A large corner door has an upright frame behind its skin. This flat piece ties the frame together at the bottom, and the same piece does so at the top. 240 a year.

Seen from above, x = 0 is the door's side face and y = 0 its front face.

- The skin's inner face lies 5 mm in from both, with a 575 mm radius round the corner.
- Four 40 mm square tubes stand between the two pieces, their near corners at (5, 754), (5, 865), (830, 5) and (969, 5). The door's hinges are on the one at (5, 865).
- A 60 mm square beam lies flat on the piece from x = 190 onward, y = 162 to 222. It runs free to x = 1,320 and carries a sliding leaf. A castor near the lower beam's free end bears the weight, and a post there ties the upper beam to the lower.
- The leaf sweeps all the room behind y = 88, from x = 540 outward.
- The piece must end before x = 1,110 and y = 930.

People pull the beam's free end sideways with up to 200 N. The door must keep its shape.

Seen from above, the piece is a bracket that brings the beam's pull round a corner to the side tubes. All that load lies in its own plane, where even thin plate is stiff, so 5 mm S235, laser cut and left flat, is enough. Having no bends, it serves both top and bottom.

Its outer edge follows the skin, 575 mm radius included, and so holds the door's curve true. Along the front it is only 80 mm wide and ends at y = 85, 3 mm clear of the leaf. At x = 525, 15 mm before the leaf's furthest point, it widens to y = 232. The beam lies on it for 335 mm, with a 10 mm ledge for the weld.

Down the side it is 145 mm wide. There 200 N at 1.24 m gives 249 N·m, or 14 MPa. A 280 mm radius leads the load round the inner corner. From y = 805 the plate narrows to 55 mm, and it ends at y = 915. At y = 865, where the tube with the hinges begins, it is still 96 mm wide. There the pull's 253 N·m gives 33 MPa, the most in the piece and a seventh of the steel's yield strength.

CAD program (build123d, mm):

```python
"""Door shelf."""

import math
from collections import namedtuple
from build123d import *

ADD, CUT = Mode.ADD, Mode.SUBTRACT
X = Vector(1, 0, 0)
Z = Vector(0, 0, 1)
PITCH = {3: 0.5, 4: 0.7, 5: 0.8, 6: 1, 8: 1.25, 10: 1.5, 12: 1.75, 16: 2, 20: 2.5}  # ISO 261
CLEAR = {3: 3.4, 4: 4.5, 5: 5.5, 6: 6.6, 8: 9, 10: 11, 12: 13.5, 16: 17.5, 20: 22}  # ISO 273, medium
STOCK = 3  # machining allowance on castings
LEAD_IN = 0.5
REAM_STOCK = 0.3
SINK = 1.5


def rect(u0, u1, v0, v1, r=0):
    return [(u0, v0, r), (u1, v0, r), (u1, v1, r), (u0, v1, r)]


def on_z(z, way=1):
    """The plane across Z at z, with u = x and v = y."""
    return Side(Plane((0, 0, z), X, Z), way)


class Side(namedtuple("Side", "plane way")):
    """A face of a piece: a plane to draw on, and the side of it that lies in the open."""

    @property
    def out(self):
        return self.plane.z_dir * self.way

    def point(self, u=0, v=0, lift=0):
        return self.plane.from_local_coords((u, v, lift * self.way))

    def at(self, u=0, v=0, lift=0):
        return Plane(self.point(u, v, lift), self.plane.x_dir, self.out)

    def place(self, u=0, v=0, lift=0):
        return self.at(u, v, lift).location

    def moved(self, lift):
        return Side(Plane(self.point(lift=lift), self.plane.x_dir, self.plane.z_dir), self.way)


def corners(points, closed=True):
    """A polygon (u, v) or (u, v, radius) as a list of (start, middle, end) for each corner; a sharp one has the three alike."""
    out = []
    for k, point in enumerate(points):
        here, r = Vector(*point[:2]), point[2] if len(point) > 2 else 0
        if not r or not closed and k in (0, len(points) - 1):
            out.append((here, here, here))
            continue
        back, on = ((Vector(*points[j % len(points)][:2]) - here).normalized() for j in (k - 1, k + 1))
        half = math.radians(back.get_angle(on)) / 2
        out.append((here + back * (r / math.tan(half)), here + (back + on).normalized() * (r / math.sin(half) - r), here + on * (r / math.tan(half))))
    return out


def outline(points):
    """A face inside a polygon whose corners may be rounded."""
    turns, edges = corners(points), []
    for (a, m, b), (c, _, _) in zip(turns, turns[1:] + turns[:1]):
        if (a - b).length > 1e-6:
            edges.append(Edge.make_three_point_arc(a, m, b))
        if (b - c).length > 1e-6:
            edges.append(Edge.make_line(b, c))
    return Face(Wire(edges))


def drawn(shape):
    return outline(shape) if isinstance(shape, list) else shape


def prism(side, shape, length, mode=ADD):
    """Extrudes a sketch from a side: outward if length is positive."""
    extrude(side.plane * drawn(shape), abs(length), dir=side.out * math.copysign(1, length), mode=mode)


def turned(profile, place=Plane.XY, mode=ADD):
    """Revolves (radius, z) or (radius, z, corner radius) points about the place's z axis."""
    revolve(place * (Plane.XZ * outline(profile)), Axis(place.origin, place.z_dir), mode=mode)


def pegs(side, points, d, length, mode=ADD, taper=0):
    """Round bosses or holes on a side, from it outward if length is positive."""
    top = d / 2 - abs(length) * math.tan(math.radians(taper))
    places = [Plane(side.point(*p), z_dir=side.out * math.copysign(1, length)) for p in points]
    add([Solid.make_cone(d / 2, top, abs(length), p) if taper else Solid.make_cylinder(d / 2, abs(length), p) for p in places], mode=mode)


Seat = namedtuple("Seat", "side at d depth cored over fit", defaults=(0, 0, STOCK + 2, False))  # a round face or recess; cored: the hole that is there before
Pocket = namedtuple("Pocket", "side shape depth over", defaults=(0, STOCK + 2))
Groove = namedtuple("Groove", "side inner outer depth")
Holes = namedtuple("Holes", "side points d depth kind over tip fine", defaults=("drill", 1, 140, 0))  # kind: drill, sunk, flat, ream, tap or tap through; tip: the drill's angle; fine: a fine pitch


def machine(features):
    for f in features:
        if isinstance(f, Pocket):
            prism(f.side.moved(-f.depth), f.shape, f.depth + f.over, CUT)
            continue
        if isinstance(f, Groove):
            turned(rect(f.inner / 2, f.outer / 2, -f.depth, 1), f.side.at(), CUT)
            continue
        r, foot = f.d / 2, [(0, -f.depth), (f.d / 2, -f.depth)]
        if isinstance(f, Seat):
            top = [(r, -LEAD_IN), (r + LEAD_IN, 0), (r + LEAD_IN, f.over)] if f.fit else [(r, f.over)]
            turned([*foot, *top, (0, f.over)], f.side.at(*f.at), CUT)
            continue
        if f.kind == "tap":
            pitch = f.fine or PITCH[f.d]
            core, floor = r - pitch / 2, -f.depth - 3 * pitch
            foot = [(0, floor - core / math.tan(math.radians(f.tip / 2))), (core, floor), (core, -f.depth), (r, -f.depth)]
        elif f.kind == "ream":
            core, floor = round(f.d - REAM_STOCK, 1) / 2, -f.depth - 0.52
            foot = [(0, floor - core / math.tan(math.radians(f.tip / 2))), (core, floor), (core, -f.depth), (r, -f.depth)]
        elif f.kind in ("drill", "sunk"):
            foot[0] = (0, -f.depth - r / math.tan(math.radians(f.tip / 2)))
        top = [(r, -SINK), (r + SINK + f.over, f.over)] if f.kind == "sunk" else [(r, f.over)]
        tool = Solid.revolve(Plane.XZ * outline([*foot, *top, (0, f.over)]), 360, Axis.Z)
        add([f.side.at(*p) * tool for p in f.points], mode=CUT)


def clear(*rows):
    for row in rows:
        pegs(row.side, row.points, row.hole or CLEAR[row.size], -row.grip, CUT)


def threads(row, deep):
    """The tapped holes of a row, through a wall so deep."""
    return Holes(row.side.moved(-row.grip), row.points, row.size, deep + 0.5, "tap through", 0.5)


def flat(side, shape, t, *rows, holes=(), tap=()):
    """A piece cut from plate: holes are sketches or polygons, rows pass through it, and those in tap are threaded into it."""
    with BuildPart() as part:
        prism(side, shape, t)
        for hole in holes:
            prism(side, hole, t, CUT)
        clear(*rows)
        machine([threads(row, abs(t)) for row in tap])
    return part.part


CORNER_R = 580
DOOR_EDGE = 1120
DOOR_RETURN = 85
SKIN_IN = 3
SKIN_T = 2
DOOR_SEAMS, WINDOW_Y, WINDOW_X = (876, 989), 696, 772
FRAME_IN = SKIN_IN + SKIN_T
UPRIGHT = 40
UPRIGHTS = [(FRAME_IN, 865), (FRAME_IN, WINDOW_Y + 58), (WINDOW_X + 58, FRAME_IN), (DOOR_SEAMS[1] - 20, FRAME_IN)]
LEAF_X = (1100, 1985)
LEAF_Y = 90
LEAF_TRAVEL = 560
BEAM_FACE = LEAF_Y + 72
DOOR_BEAM = 60

back, reach, end = BEAM_FACE + DOOR_BEAM + 10, LEAF_X[0] - LEAF_TRAVEL - 15, UPRIGHTS[0][1] + UPRIGHT + 10

result = flat(on_z(0), [(FRAME_IN, end), (FRAME_IN, FRAME_IN, CORNER_R - FRAME_IN), (DOOR_EDGE - 20, FRAME_IN), (DOOR_EDGE - 20, DOOR_RETURN, 5), (reach, DOOR_RETURN, 5), (reach, back, 10), (150, back, 280), (150, end - 110, 30), (60, end)], 5)
```
